Our turbomolecular pump needs a lid for the wiring bay in its base. The lid also carries the pump on a bench.

Datum is the base's flat underside, 144 mm across. The bay opens there with an 84 mm bore. Its first 1.55 mm is widened to 89.4 mm for an 84 x 2 mm O-ring, which so far has nothing to support its inner side. Five M4 tapped holes lie at 63 mm radius, at 5, 85, 143, 213 and 290° anticlockwise from the outlet, seen from above. Screw heads inside the bay begin 11.4 mm above datum.

Inside is dry nitrogen at 10 mbar or less; outside is room air. The pump weighs 9 kg and stands on four rubber feet, 22 mm across, with M4 studs that stick out 4.4 mm. The lid comes off at each overhaul. We need 600 a year.

Air pushes this lid shut: 0.1 MPa x π x 42² = 554 N. The screws therefore only hold it while the pump is vented.

It is turned from 6061-T6, then drilled, and painted with the threads, the spigot and the whole upper face masked, as the O-ring seals on that face. The plate is 144 mm across and 5 mm thick. An 83.9 mm spigot stands 3.5 mm into the bay, centres the lid with 0.05 mm all round, and forms the missing inner wall of the seal groove. Without it, air pressure would push the O-ring into the bay. The spigot also makes the middle 8.5 mm thick, where the air load gives about 1.24 x 0.1 x (42/8.5)² = 3 MPa.

Five countersunk holes take the M4 screws. The four foot threads sit at 56 mm radius. All nine lie outside the O-ring, so they can go right through without leaking. The feet stand between the screws and clear the nearest heads by 1.5 mm.

CAD program (build123d, mm):

```python
"""Bottom cover, the way up it is fitted: z = 0 is its underside, z = 5 is the brief's datum, and the outlet faces -y."""

from math import cos, radians, sin
from build123d import *

M3 = (3, 0.5)
M4 = (4, 0.7)
M5 = (5, 0.8)
CLEAR = {M3: 3.4, M4: 4.5, M5: 5.5}
SINK_D = 9
PLAY = 0.05
EDGE = 0.5
FOOT_CIRCLE = 56
BASE_R = 72
COVER_H = 5
BAY_R = 42
SOCKET_A = -65
FLIP = Rot(0, 180, 0)


def around(r, angles):
    return [Pos(r * sin(radians(a)), -r * cos(radians(a))) for a in angles]


QUARTERS = [SOCKET_A + 45 + 90 * i for i in range(4)]
FEET = around(FOOT_CIRCLE, QUARTERS)
COVER_SCREWS = around(63, (5, 85, 143, 213, 290))  # as tapped in the base


def turned(*points):
    """Revolves a section of (r, z) points about z; a third number chamfers that corner."""
    with BuildSketch(Plane.XZ) as section:
        Polygon(*[p[:2] for p in points], align=None)
        for r, z, size in [p for p in points if len(p) == 3]:
            chamfer(section.vertices().sort_by_distance((r, z))[0], size)
    revolve(section.sketch, Axis.Z)


with BuildPart() as cover:
    turned((0, 0), (BASE_R, 0, EDGE), (BASE_R, COVER_H, 0.3), (BAY_R - PLAY, COVER_H), (BAY_R - PLAY, COVER_H + 3.5, EDGE), (0, COVER_H + 3.5))
    with Locations([at * FLIP for at in COVER_SCREWS]):
        CounterSinkHole(CLEAR[M4] / 2, SINK_D / 2, counter_sink_angle=90)
    with Locations(FEET):
        Hole(M4[0] / 2)

result = cover.part
```
